Upper skin of a folding quadcopter; it also holds both front arms down. Millimetres: x left, y aft, z up. 100,000 a year.

- Seam with the frame: z 55.3 forward of y -70, 48.4 at y -16, 44.3 aft of y -10.
- Frame fixings: (±22.5, -59.5) at z 49.3; (±12.5, 39.5) at z 55.
- Arm axes: (±25, -37.5). Roots 7.5 wide, with eyes 10.2 across, z 49.3 to 57.1, swing 109° rearward from 23° ahead of sideways. Each hinge post ends at z 56.1; a 6.8 spring round its tip needs a seat at z 60.3.
- Folded motor cups, 17.9 across, centre on (±30.1, 38.3).
- Rotors sweep radius 65.5 round (±95, -67) above z 60.
- Satellite board fixings: (±10.5, -35), z 62.6; its aerial rises 4 more.
- Nose lens: x ±22.7, z 53.2 to 59.6.
- Tail: microSD card, cooling air.
- Landing moment per hinge: 1.8 N m.

This is a light cover that must also work as the upper half of two hinges. ABS, injection moulded with 1 mm walls, keeps it light, and a panel crowned at 150 mm radius stiffens the roof.

The plan follows the arms. It is widest at the shoulders, about 63 mm, and draws in to a 44 mm waist so that the folded arms lie alongside. The notches for arms, lens, card and air all open at the rim, so the core half forms them without slides. The air notches are cut from y 38 aft, because at the outermost one on each side the inner face of the rounded tail corner lies as far forward as y 38.8. A cut from y 41.8 would leave a skin there that thins to nothing and closes about two fifths of the notch, and all of it above z 54.

Over each hinge a ring holds the arm's eye down with 0.2 mm to spare. Two crossed ribs inside it seat the spring, and a central boss takes the screw through the post. A landing pushes the root up against the slot's roof, so a lintel stiffens the shoulder there. A gusset backs the slot's end, where the open arm stops. The frame bosses are 3.8 mm across, with pilots for 1.7 mm thread-forming screws.

CAD program (FreeCAD, mm):

```python
"""Top shell."""

import FreeCAD as App
import Part
from FreeCAD import Vector
import math

WALL = 1.0
DRAFT, TAPER, SHUT_OFF = 0.7, 1, 3  # degrees, on walls, on round bosses and bores, and on notches where the mould's halves meet
SHELL_PILOT = 1.35
SHELL_BOSS = 3.8
SMALL_PILOT = 1.1
SMALL_BOSS = 3.2
ROTOR_X, ROTOR_Y = 95, 67
FRONT_HINGE = (25, -37.5, 49.3)
FRONT_FOLD = 109
SLOT_SPARE = 1
FRONT_SWEEP = math.degrees(math.atan2(-ROTOR_Y - FRONT_HINGE[1], ROTOR_X - FRONT_HINGE[0]))
FLANK_LOW, FLANK_HIGH = 44.3, 66
FLANK = [((13.9, -82.4), (13.5, -81.8), 5), ((28.7, -65.4), (27.9, -65), 1), ((31.8, -26), (31, -27), 0.6), ((22.1, -16), (19.4, -16), 2),
         ((22.1, 16), (19.4, 16), 8), ((21, 42.5), (18.2, 39.2), 5), ((9, 50), (8, 45.5), 5)]
PANEL_EDGE = [(0, -79.2, 63.3), (7.5, -78.7, 63.3), (11.7, -74.7, 63.8), (13.3, -65, 65.3), (14.6, -46, 67.3), (15.2, -27, 68.1), (15.2, -5, 67.7),
              (14.8, 13, 67.1), (13.8, 26, 67), (11.4, 33, 66.8), (6.5, 35, 66.7), (0, 35.2, 66.7)]
EAVES = [(0, -90, 55.6), (14, -89, 56), (28, -82, 56.2), (34, -67, 57.1), (36, -47, 58.8), (36, -27, 58.7), (34, -5, 61.2),
         (31, 15, 62.6), (29, 33, 61.6), (23, 46, 59.4), (11, 52, 58.8), (0, 53, 58.8)]
CROWN_R, CROWN = 150, [(-90, 61.4), (-73, 65), (-56, 67.4), (-39, 68.8), (-22, 69.3), (-5, 68.8), (12, 67.9), (29, 65.3), (46, 60.6)]
RECESS, RECESS_Z, RECESS_SLOPE = [(22, -88, 0), (22, -20, 0), (14.4, 6, 6), (13.2, 33.8, 6)], 64, 35
SEAM = [(-100, 55.3), (-70, 55.3), (-16, 48.4), (-10, 44.3), (70, 44.3)]
LENS_WINDOW = [(12, 54.7, 4), (22.7, 53.2, 2.2), (22.7, 59.6, 2.2), (12, 59.3, 4)]
LINTEL = [(33, -37, 0), (33, -26, 0), (27, -19.5, 0), (25, -20.5, 0), (29.4, -27, 1), (29.1, -37, 0)]
DECK_TOP = 44.3
NOSE_SCREW = (22.5, -59.5, 48.3)
TAIL_SCREW = (12.5, 39.5, 54)
CARD_SLOT = (12.4, 49.4)  # takes a microSD card, 11 x 1
TAIL_VENTS_X, TAIL_VENT = (8.9, 13.1, 17.3), (1.7, 55)
ARM_HALF, ROOT_TOP, EYE_D = 3.75, 7.8, 10.2
POST_TOP = 6.8
SHIM = 0.2
HINGE_BOSS = 4.6
CAM_D = 7.7
SPRING_SEAT = 11
FRONT_STOP = [(4.2, -0.5, 0), (4.2, -5.5, 0.8), (9.5, -13, 0), (9.5, -0.5, 0)]
THIN_BOARD = 0.8
SATELLITE_AT, SATELLITE_SCREW_X = (0, -35, 61.8), 10.5


def tan(degrees):
    return math.tan(math.radians(degrees))


def both(half):
    """A whole outline from its half on +x."""
    return [*half, *((-x, *rest) for x, *rest in reversed(half))]


def oblong(x0, x1, y0, y1):
    return [(x1, y0, 0), (x1, y1, 0), (x0, y1, 0), (x0, y0, 0)]


def centred(width, length):
    return oblong(-width / 2, width / 2, -length / 2, length / 2)


def inset(corners, by):
    """The outline moved inward by so much."""
    moved = []
    for a, (x, y, cut), b in zip([corners[-1], *corners], corners, [*corners[1:], corners[0]]):
        arrive, leave = math.atan2(y - a[1], x - a[0]), math.atan2(b[1] - y, b[0] - x)
        half_turn = math.remainder(leave - arrive, math.tau) / 2
        reach = by / math.cos(half_turn)
        moved.append((x - reach * math.sin(arrive + half_turn), y + reach * math.cos(arrive + half_turn), cut and max(cut - by * math.tan(half_turn), 0.2)))
    return moved


def ring(corners, z=0):
    """The outline as a wire at height z."""
    points = [Vector(x, y, z) for x, y, _ in corners]
    ways = [(b - a).normalize() for a, b in zip(points, points[1:] + points[:1])]
    edges = []
    for k, (point, (_, _, cut)) in enumerate(zip(points, corners)):
        after = (k + 1) % len(points)
        if cut:
            start, end = point - ways[k - 1] * cut, point + ways[k] * cut
            middle = point + ((start + end) * 0.5 - point) * (1 / (1 + (end - start).Length / (2 * cut)))
            edges.append(Part.Arc(start, middle, end).toShape())
        edges.append(Part.LineSegment(point + ways[k] * cut, points[after] - ways[k] * corners[after][2]).toShape())
    return Part.Wire(edges)


def skin(*rings):
    return Part.makeLoft(list(rings), True, True)


def placed(shape, placement):
    return shape.transformed(placement.toMatrix())


def prism(corners, z0, z1, draft=DRAFT, true_at=None):
    """The outline drawn from z0 to z1, narrowing by the draft as it goes; it has its own size at z0, or at true_at."""
    if not draft:
        return Part.Face(ring(corners, z0)).extrude(Vector(0, 0, z1 - z0))
    start, way = z0 if true_at is None else true_at, math.copysign(tan(draft), (z1 - z0) * draft)
    return skin(*(ring(inset(corners, (z - start) * way), z) for z in (z0, z1)))


def pin(d, z0, z1, at=(0, 0), draft=TAPER):
    """A round boss or hole, d across at z0, narrowing by the draft toward z1."""
    length = abs(z1 - z0)
    return Part.makeCone(d / 2, d / 2 - length * tan(draft), length, Vector(at[0], at[1], z0), Vector(0, 0, z1 - z0))


def polygon(points):
    return [(a, b, 0) for a, b in points]


def pair(shape):
    """A feature and its twin on the other side."""
    return [shape, Part.makeCompound([shape]).mirror(Vector(0, 0, 0), Vector(1, 0, 0))]


FORWARD = App.Placement(Vector(0, 0, 0), App.Rotation(Vector(1, 0, 0), 90))
LEFTWARD = App.Placement(Vector(0, 0, 0), App.Rotation(Vector(1, 1, 1), 120))


def under(profile):
    """All that lies under a line of (y, z) points."""
    return placed(prism(polygon([(profile[-1][0], -20), *reversed(profile), (profile[0][0], -20)]), -70, 70, 0), LEFTWARD)


def pilot_hole(at, face, depth=5.6, d=SHELL_PILOT):
    return pin(d + 0.06, face, face + depth, at, DRAFT)


FRONT_SEAT = App.Placement(Vector(*FRONT_HINGE), App.Rotation(Vector(0, 0, 1), FRONT_SWEEP))


def swing(fold, play=0.02, low=-8, high=ROOT_TOP + SHIM):
    """The slot that an arm's root sweeps. Its open end is a stop; folded, the arm rests elsewhere and this end stays clear."""
    half, reach = ARM_HALF + play, 26
    fold += SLOT_SPARE

    def swung(x, y, angle):
        c, s = math.cos(math.radians(angle)), math.sin(math.radians(angle))
        return x * c - y * s, x * s + y * c

    fan = [(0, -half), (reach, -half), *(swung(reach + 4, 0, fold * k / 4) for k in (1, 2, 3)), swung(reach, half, fold), swung(0, half, fold)]
    return prism(polygon(fan), low, high, true_at=0).fuse(pin(EYE_D + 0.7, low, high, draft=DRAFT)).removeSplitter()


def front_stops(room, root, edge):
    """Gussets that back the ends of the slots where the open arms stop."""
    return pair(placed(prism(FRONT_STOP, edge, root, -DRAFT), FRONT_SEAT).common(room))


def hinge_head(roof, depth=4.7):
    """The ring that holds the eye down, ribs that seat the spring, and the screw's boss."""
    collar = pin(EYE_D - 0.3, ROOT_TOP + SHIM, roof, draft=-TAPER).cut(pin(CAM_D + 0.1, ROOT_TOP + SHIM, roof))
    ribs = [prism(centred(CAM_D + 0.6, WALL), SPRING_SEAT, roof, -DRAFT).rotated(Vector(0, 0, 0), Vector(0, 0, 1), angle) for angle in (45, 135)]
    return collar.multiFuse([pin(HINGE_BOSS, POST_TOP, roof, draft=-TAPER), *ribs]).cut(pilot_hole((0, 0), POST_TOP, depth))


def flank_at(z):
    """Half of the top shell's plan at that height."""
    share = (z - FLANK_LOW) / (FLANK_HIGH - FLANK_LOW)
    return [(x0 + (x1 - x0) * share, y0 + (y1 - y0) * share, cut) for (x0, y0), (x1, y1), cut in FLANK]


def flanks(wall=0):
    return skin(*(ring(inset(both(flank_at(z)), wall), z) for z in (FLANK_LOW - 3 - wall, FLANK_HIGH + 6)))


def spline(points, tangents, steps):
    """A cubic curve that meets the points at the given parameters, with the given tangents at its ends."""
    poles = [points[0], points[0] + tangents[0] * ((steps[1] - steps[0]) / 3), *points[1:-1],
             points[-1] - tangents[1] * ((steps[-1] - steps[-2]) / 3), points[-1]]
    curve = Part.BSplineCurve()
    curve.buildFromPolesMultsKnots(poles, [4] + [1] * (len(steps) - 2) + [4], steps, False, 3)
    for _ in range(200):  # move each inner pole by what the curve still misses its point by
        misses = [point - curve.value(step) for point, step in zip(points[1:-1], steps[1:-1])]
        for k, miss in enumerate(misses, 3):
            curve.setPole(k, curve.getPole(k) + miss)
    return curve.toShape()


def oval(half):
    """A smooth closed line through points on +x and their twins."""
    steps = [0.0]
    for a, b in zip(PANEL_EDGE, PANEL_EDGE[1:]):
        steps.append(steps[-1] + math.dist(a, b) ** 0.5)
    nose, tail = Vector(half[1][0] / steps[1], 0, 0), Vector(-half[-2][0] / (steps[-1] - steps[-2]), 0, 0)
    left = spline([Vector(*p) for p in half], [nose, tail], steps)
    right = spline([Vector(-x, y, z) for x, y, z in half[::-1]], [tail, nose], [steps[-1] - s for s in steps[::-1]])
    return Part.Wire([left, right])


def canopy(wall=0):
    """The top shell's outer body, or the room that lies one wall inside it."""
    eaves = [(x, y, z - 1.12 * wall) for x, y, z in EAVES]
    spread = 0.13 if wall else 0.0
    ridge = [tuple(Vector(*p) + (Vector(*p) - Vector(*e)) * spread - Vector(0, 0, 1.12 * wall)) for p, e in zip(PANEL_EDGE, EAVES)]
    band = skin(oval([(x, y, 35) for x, y, _ in eaves]), oval(eaves), oval(ridge), oval([(0.75 * x, 0.94 * y - 1, 74) for x, y, _ in ridge]))
    sag = CROWN_R - math.sqrt(CROWN_R ** 2 - 40 ** 2)
    arches = []
    for y, z in CROWN:
        start, end = Vector(-40, y, z - wall - sag), Vector(40, y, z - wall - sag)
        arc = Part.Arc(start, Vector(0, y, z - wall), end).toShape()
        arches.append(Part.Wire([arc, *Part.makePolygon([end, Vector(40, y, 40), Vector(-40, y, 40), start]).Edges]))
    above_panel = prism(inset(both(RECESS), -1.1 * wall), 80, 59, RECESS_SLOPE, true_at=RECESS_Z).cut(Part.makeLoft(arches, True, False, False, 8))
    return flanks(wall).common(band).cut(above_panel)


def lens_window():
    return placed(prism(both(LENS_WINDOW), 66, 96, 0), FORWARD)


def tail_notches():
    """The card's slot, and the way out for the air that has cooled the boards."""
    width, top = TAIL_VENT
    low, flare = DECK_TOP - 1, width / 2 + (top - DECK_TOP + 1) * tan(SHUT_OFF)
    vents = []
    for x in TAIL_VENTS_X:
        outline = [(x + flare, low, 0), (x + width / 2, top, 0.7), (x - width / 2, top, 0.7), (x - flare, low, 0)]
        vents += pair(placed(prism(outline, -56, -38, 0), FORWARD))  # from ahead of the rounded corner's inner face
    return [prism(oblong(-CARD_SLOT[0] / 2, CARD_SLOT[0] / 2, 46, 56), DECK_TOP - 1, CARD_SLOT[1], SHUT_OFF), *vents]


def make_top_shell():
    roof = FLANK_HIGH + 4
    mid_wall = canopy(WALL / 2)

    fittings = pair(placed(hinge_head(roof - FRONT_HINGE[2]), FRONT_SEAT))
    fittings += pair(prism(LINTEL, FRONT_HINGE[2] + ROOT_TOP + SHIM, roof, -DRAFT))  # stiffens the shoulder over the arm's slot
    for x, y, seat in (NOSE_SCREW, TAIL_SCREW):
        fittings += pair(pin(SHELL_BOSS, seat + WALL, roof, (x, y), -TAPER).cut(pilot_hole((x, y), seat + WALL)))
    satellite = (SATELLITE_SCREW_X, SATELLITE_AT[1])
    fittings += pair(pin(SMALL_BOSS, SATELLITE_AT[2] + THIN_BOARD, roof, satellite, -TAPER).cut(pilot_hole(satellite, SATELLITE_AT[2] + THIN_BOARD, 4, SMALL_PILOT)))
    fittings = fittings[0].multiFuse(fittings[1:]).removeSplitter().common(mid_wall)

    shell = canopy().cut(canopy(WALL))
    shell = shell.multiFuse(front_stops(mid_wall, roof - FRONT_HINGE[2], 2))
    shell = shell.cut(under(SEAM))
    shell = shell.cut([*pair(placed(swing(FRONT_FOLD), FRONT_SEAT)), lens_window(), *tail_notches()])
    return shell.fuse(fittings).removeSplitter()


result = make_top_shell()
Part.show(result)
```
